Rescue drones land on rubble, and a stone standing between the legs can strike the rear corners of the sealed aluminium belly, so each of the two corners needs a bumper that takes the knock first. The belly is flat there and has one M2.5 thread, 5 mm deep, placed 4 mm in from the body's side and 4.5 mm in from its tail; the ground is 68 mm below. In the worst case one bumper takes the whole landing, 430 N upward, wet or dry, and 400 are needed a year.

The bumper should be softer than the anodised body and cheap to replace. PA12 does both, and powder printing needs no mould for 400 a year.

It stands 10 mm below the belly. At the top it measures 8 × 9 mm, level with the body's side and tail. Its outer face flares until it stands 2.4 mm past the side, so a stone coming from there meets nylon first. The shape is the same front to back, so one part turned round serves both corners.

A single M2.5 screw holds it. The head sits in a 5.2 mm bore, 6 mm up from the ground face, where stones do not reach it easily, and 4 mm of nylon lies under it. The smallest section, beside that bore, is about 56 mm²: 430 N spread over the ground face gives 7.7 MPa, far below what PA12 bears. A stone under the outer edge alone presses 5.7 mm off that section's middle, and the bending brings it to about 32 MPa, of the 45 or so that PA12 bears. The belly ends 2.4 mm short of that edge, so the bumper also tips on the body's side and pulls on the screw with at least 430 × 2.4 / 4 = 258 N, which an M2.5 bears. Its top can be crushed along that side, so it is replaced after such a knock.

The model, in build123d:

```python
"""Belly foot. Flares toward +x."""

from build123d import *

CLEAR = {2: 2.4, 2.5: 2.9, 3: 3.4, 4: 4.5}
FOOT_H = 10
HUNG = (Align.CENTER, Align.CENTER, Align.MAX)
DOWN = (0, 0, -1)


def facing(point, way):
    """A place whose z axis points out of a face."""
    return Plane(origin=point, z_dir=way).location


def bore(d, depth):
    Cylinder(d / 2, depth, align=HUNG, mode=Mode.SUBTRACT)


with BuildPart() as foot:
    with BuildSketch():
        RectangleRounded(8, 9, 2)
    with BuildSketch(Plane.XY.offset(-FOOT_H)):
        with Locations((1.2, 0)):
            RectangleRounded(10.4, 9, 2)
    loft()
    with Locations(facing((0, 0, -FOOT_H), DOWN)):
        bore(5.2, FOOT_H - 4)
        bore(CLEAR[2.5], FOOT_H)

result = foot.part
```
